This is the right-hand main member of a cargo drone's frame. Positions in mm: x aft, z up from mid-height.

- Plates 80 apart lie on its top and bottom; its neighbours' side faces are 40 apart.
- Top and bottom, on the centre line: M5 threads at x −196, −148, −100, 284, 332, 380; 5 mm dowels at −172, 308.
- Bottom only: M5 at −345, −250. Top only: M4 at 545, 642.
- Outer side: 25 mm cable sockets at −207, 385, fitted from inside; 3.5 mm screws at −72, −40, 26, 58, z −20, driven from inside; 12 mm grommets at (42, −2), (346, −16).
- Inner side: 25 mm grommets at (−262, 0), (236, −10.5), (268, −10.5); eight 4.8 mm rivets at −56, −22, 8, 42, 76, 110, 144, 178, z −29.
- Sloping covers leave x −380 to 700 at the top, −410 to 745 at the bottom.
- Power cables run inside.
- Bending 450 N·m; outdoors; 120 a year.

The member must bend little, carry cables and take threads on faces nobody can reach behind. A stock 80 × 40 × 1.5 mm box tube in 6061-T6 does all three, and only needs sawing and drilling.

Where nut holes and a cable socket's openings fall together, its section modulus is about 6,200 mm³, so 450 N·m gives some 73 MPa, far below yield.

A 1.5 mm wall is too thin to tap. The threads are rivet nuts in 7 and 6 mm holes, countersunk so that the plates lie flat.

Six 50 mm windows in the inner wall save weight, and the two opposite the cable sockets let these in from behind. Behind each 3.5 mm screw a 10 mm hole passes the screw and driver.

The ends are mitred at 40°. The lower wall thus runs 49 mm past its foremost screw, while the upper corners draw back from the sloping covers. The part is anodised after drilling.

CAD program (CadQuery, mm):

```python
"""Right side beam."""

import math
import cadquery as cq

ARM_Z = 808
FRONT_X, REAR_X = -150, 330  # the crossbeams
CLEAR = {2.5: 2.9, 3: 3.4, 3.5: 4, 4: 4.5, 5: 5.5, 6: 6.6, 8: 8.1}  # holes that screws pass through
BEAM_H, BEAM_W, BEAM_WALL = 80, 40, 1.5  # stock box tube
BEAM_FROM, BEAM_TO, BEAM_MITRE = -360, 690, 40
BEAM_WINDOW_XS, BEAM_WINDOW_D, ACCESS_D = (-322, 470, 540, 610), 50, 10  # in the inner wall, as are the access holes that a screw and its driver pass
RIVET_NUT_HOLE, RIVET_NUT_SINK = {4: 6, 5: 7}, 0.9
SIDE_BOLTS = (-46, 2, 50)
DOWEL_X = -22
LEAD_GROMMET_D = 25
SMALL_GROMMET_D = 12
LOOM_X = -262
GUARD_LEAD_X = 346
GUARD_LEAD_Z = 792
RECEPTACLE_XS = (-207, 385)
RECEPTACLE_D = 25
CAP_POST_XS = (545, 642)
RIVET_D, RIVET_Z, RIVET_XS = 4.8, 779, (-56, -22, 8, 42, 76, 110, 144, 178)
DECK_TAB_XS = (-345, -250)
SHELF_Z = 790
BAR_XS = (236, 268)
BAR_T = 2.5
LEAD_LIFT = 5
STOP_D = 5
VENT_SCREWS = (-72, -40)
FLANK_SCREW_Z = 788
RADAR_X = 42
RADAR_SCREWS = (-16, 16)
RADAR_CABLE_Z = 806

DOWEL_XS = [x + DOWEL_X for x in (FRONT_X, REAR_X)]
SIDE_BOLT_XS = [x + along for x in (FRONT_X, REAR_X) for along in SIDE_BOLTS]
BAR_TOP = SHELF_Z + BAR_T
LEAD_Z = BAR_TOP + LEAD_LIFT
FLANK_SCREW_XS = (*VENT_SCREWS, *(RADAR_X + along for along in RADAR_SCREWS))
LEAD_HOLES, SMALL_HOLES = [(LOOM_X, ARM_Z), *((x, LEAD_Z) for x in BAR_XS)], [(RADAR_X, RADAR_CABLE_Z), (GUARD_LEAD_X, GUARD_LEAD_Z)]  # x and z, in the inner and the outer wall


def row(xs, z=ARM_Z):
    """Points at one height on a side wall."""
    return [(x, z - ARM_Z) for x in xs]


def rivet_nut_holes(beam, xs, d):
    """Cuts the countersunk holes for rivet nuts."""
    hole = RIVET_NUT_HOLE[d]
    return beam.pushPoints([(x, 0) for x in xs]).cskHole(hole, hole + 2 * RIVET_NUT_SINK, 90, depth=BEAM_WALL)


# the mitred tube
mitre = BEAM_H / 2 * math.tan(math.radians(BEAM_MITRE))
bore = (
    cq.Workplane("YZ", origin=(BEAM_FROM - BEAM_H, 0, 0))
    .rect(BEAM_W - 2 * BEAM_WALL, BEAM_H - 2 * BEAM_WALL)
    .extrude(BEAM_TO - BEAM_FROM + 2 * BEAM_H)
)
beam = (
    cq.Workplane("XZ")
    .polyline([
        (BEAM_FROM - mitre, -BEAM_H / 2),
        (BEAM_TO + mitre, -BEAM_H / 2),
        (BEAM_TO - mitre, BEAM_H / 2),
        (BEAM_FROM + mitre, BEAM_H / 2),
    ])
    .close()
    .extrude(BEAM_W / 2, both=True)
    .cut(bore)
)

# outer wall
beam = (
    beam.copyWorkplane(cq.Workplane("XZ", origin=(0, BEAM_W / 2, 0)))
    .pushPoints(row(RECEPTACLE_XS)).circle((RECEPTACLE_D + 0.5) / 2).cutBlind(BEAM_WALL)
    .pushPoints(row(FLANK_SCREW_XS, FLANK_SCREW_Z)).circle(CLEAR[3.5] / 2).cutBlind(BEAM_WALL)
    .pushPoints([(x, z - ARM_Z) for x, z in SMALL_HOLES]).circle(SMALL_GROMMET_D / 2).cutBlind(BEAM_WALL)
)

# inner wall
beam = (
    beam.copyWorkplane(cq.Workplane("XZ", origin=(0, -BEAM_W / 2, 0)))
    .pushPoints(row((*RECEPTACLE_XS, *BEAM_WINDOW_XS))).circle(BEAM_WINDOW_D / 2).cutBlind(-BEAM_WALL)
    .pushPoints(row(FLANK_SCREW_XS, FLANK_SCREW_Z)).circle(ACCESS_D / 2).cutBlind(-BEAM_WALL)
    .pushPoints([(x, z - ARM_Z) for x, z in LEAD_HOLES]).circle(LEAD_GROMMET_D / 2).cutBlind(-BEAM_WALL)
    .pushPoints(row(RIVET_XS, RIVET_Z)).circle((RIVET_D + 0.1) / 2).cutBlind(-BEAM_WALL)
)

# upper wall
beam = beam.copyWorkplane(cq.Workplane("XY", origin=(0, 0, BEAM_H / 2)))
beam = beam.pushPoints([(x, 0) for x in DOWEL_XS]).hole(STOP_D, BEAM_WALL)
beam = rivet_nut_holes(beam, SIDE_BOLT_XS, 5)
beam = rivet_nut_holes(beam, CAP_POST_XS, 4)

# lower wall
beam = beam.copyWorkplane(cq.Workplane(cq.Plane((0, 0, -BEAM_H / 2), (1, 0, 0), (0, 0, -1))))
beam = beam.pushPoints([(x, 0) for x in DOWEL_XS]).hole(STOP_D, BEAM_WALL)
beam = rivet_nut_holes(beam, (*SIDE_BOLT_XS, *DECK_TAB_XS), 5)

result = beam
```
